The cable chain that feeds the saw's head ends in the air behind the carriage. I need an arm from the steel post in front to the plate that holds the chain's end; 60 a year.

Start from the post's rear face, at the top of its horn. The horn is 60 wide and over 100 high there, of S355 steel. The chain's plate is 6 thick and 185 deep. It lies level with the horn's top edge on its underside, and spans from 672 to 857 behind the post. The chain hangs on it 770 behind the post and 200 to one side. Chain, cables and hose pull down with about 150 N and jerk a little as the carriage reverses. A hood passes 445 below the horn's top. It's damp, and it gets painted.

The load hangs to one side, so the arm is twisted as well as bent. A closed section suits both: square tube 60 x 60 x 4 in S235, sawn square and welded at both ends.

Its width matches the horn, and its top lies level with the horn's, so the chain's plate rests flat on it. The tube is 705 long and so reaches 33 under the plate, enough for welds along its sides.

At the post the chain's load gives a bending moment of 150 x 0.77 = 116 N m. The arm's own 4.7 kg adds 16 N m and the plate's 3.2 kg adds 25. On the tube's section modulus of 14.5 cm3 these 157 N m make 11 MPa. The twist of 30 N m adds about 1 MPa. The end drops by roughly 0.3 mm. Strength would allow far less; the horn's width sets the size. The underside is 60 below the horn's top, well clear of the hood.

Left open, the tube's rear end would let damp in, and paint doesn't reach the inside. A flat plastic plug for 60 x 60 x 4 tube closes it after painting.

CAD program (build123d, mm):

```python
"""Chain arm. x runs backward from the post; the origin is the tube's middle, 352.5 behind the post's rear face and 30 below the horn's top."""

from build123d import *

CUT = Mode.SUBTRACT
LIFT_Y = 1355
PLATE_T = 50
HORN_X = (-390, -330)
CHAIN_ARM_END = 2085
CHAIN_ARM_WALL = 4


def span(size, middle=0):
    return middle - size / 2, middle + size / 2


def outline(plane, points):
    """A sketch through (u, v) or (u, v, corner radius)."""
    with BuildSketch() as flat:
        Polygon(*[p[:2] for p in points], align=None)
        for u, v, r in (p for p in points if len(p) == 3):
            fillet(flat.vertices().sort_by_distance((u, v, 0))[0], r)
    return plane * flat.sketch


def prism(plane, points, length, mode=Mode.ADD, taper=0):
    extrude(outline(plane, points), length, taper=taper, mode=mode)


def rectangle(u, v, r=0):
    return [(a, b, r) if r else (a, b) for a, b in ((min(u), min(v)), (max(u), min(v)), (max(u), max(v)), (min(u), max(v)))]


def tube(length, size, wall):
    """Rectangular hollow section along x."""
    w, h = size
    prism(Plane.YZ.offset(-length / 2), rectangle(span(w), span(h), 2 * wall), length)
    prism(Plane.YZ.offset(-length / 2), rectangle(span(w - 2 * wall), span(h - 2 * wall), wall), length, CUT)


CHAIN_ARM_L, CHAIN_ARM_W = CHAIN_ARM_END - LIFT_Y - PLATE_T / 2, HORN_X[1] - HORN_X[0]

with BuildPart() as arm:
    tube(CHAIN_ARM_L, (CHAIN_ARM_W, CHAIN_ARM_W), CHAIN_ARM_WALL)  # a bought plug, which isn't drawn, closes its rear end after painting

result = arm.part
```
